Three motor leads, each 3.5 mm thick, must enter a boat's hull from a thruster below without letting in water.

From the outside inwards:
- A metal mounting plate, 6 mm thick, with an M16 x 1 thread through it. The leads arrive through this hole.
- A gap of 4 mm between plate and hull, open to the sea.
- The plastic hull wall, nominally 5 mm, with a 26 mm hole.
- Inside: an M25 x 1.5 locknut, 5 mm thick, and on top a cable gland with an M16 x 1.5 thread 6 mm long.

Further needs:
- Seal against both plate and hull skin; O-rings of 2.5 mm cord are stocked.
- The hull wall creeps, and its thickness varies.
- The whole fitting comes out downwards with the thruster.
- Salt water; 60 a year.

One piece does the whole passage, so that water meets only two sealed faces. It is turned from aluminium hexagon bar and anodised; the bar's flats remain as the spanner grip.

The head is 41 mm across flats and exactly 4 mm thick, filling the gap. Each face has an O-ring groove 1.9 mm deep, which squeezes the 2.5 mm cord by 24%. Back to back, the grooves would leave 0.2 mm of metal. So the hull's ring has a 30 mm bore and the plate's 20 mm, and the grooves lie clear of each other.

Below, a 6 mm spigot screws into the plate. Above, an M25 stem 16 mm long takes wall and locknut with 6 mm to spare for a thicker wall.

The three leads bundle to about 2.15 x 3.5 = 7.5 mm, so the bore is 10 mm. Its top is tapped 8.5 mm deep for the gland.

The model, in CadQuery:

```python
"""Lead stem. It is screwed tight on the thruster plate, with thread lock; inside the hull its own nut draws the wall down on its head."""

import math

import cadquery as cq

PLATE = 6
STAND_OFF = 4  # the gap between plate and hull, where the water runs
FACE_GROOVE = (3.3, 1.9)
LEAD_STEM_HEAD, LEAD_STEM_D, LEAD_STEM_L, LEAD_STEM_BORE = 41, 25, 16, 10  # it takes the motor's leads from the thruster plate up through the hull
LEAD_STEM_RINGS = (30, 20)
GLAND_D = 16
GLAND_THREAD = (8.5, 11.5)


def turned(profile):
    """A round piece about z, from the (diameter, z) pairs of its half section."""
    return cq.Workplane("XZ").polyline([(d / 2, z) for d, z in profile]).close().revolve(360, (0, 0), (0, 1))


def face_groove(bore):
    """The plan of the groove for an O-ring that the water presses inward."""
    return cq.Sketch().circle(bore / 2 + FACE_GROOVE[0]).circle(bore / 2, mode="s")


STEM_FOOT = -STAND_OFF - PLATE
LEAD_STEM_TOP = [(LEAD_STEM_D - 2, LEAD_STEM_L), (LEAD_STEM_D, LEAD_STEM_L - 1), (LEAD_STEM_D, 0)]
LEAD_STEM_SPIGOT = [(GLAND_D - 1.4, STEM_FOOT), (GLAND_D, STEM_FOOT + 0.7), (GLAND_D, -STAND_OFF - 1.5), (GLAND_D - 1.4, -STAND_OFF - 1.5), (GLAND_D - 1.4, -STAND_OFF)]

stem = (
    cq.Workplane("XY")
    .polygon(6, LEAD_STEM_HEAD / math.cos(math.pi / 6))
    .extrude(-STAND_OFF)
    .union(turned([(0, LEAD_STEM_L), *LEAD_STEM_TOP, *LEAD_STEM_SPIGOT[::-1], (0, STEM_FOOT)]))
)
for bore, z, depth in zip(LEAD_STEM_RINGS, (0, -STAND_OFF), (-FACE_GROOVE[1], FACE_GROOVE[1])):
    stem = stem.cut(cq.Workplane("XY", origin=(0, 0, z)).placeSketch(face_groove(bore)).extrude(depth))
stem = (
    stem.faces(">Z").workplane().hole(LEAD_STEM_BORE)
    .faces(">Z").workplane().hole(GLAND_D, GLAND_THREAD[0])
    .faces(">Z").workplane().hole(GLAND_D - 1.5, GLAND_THREAD[1])
)

result = stem
```
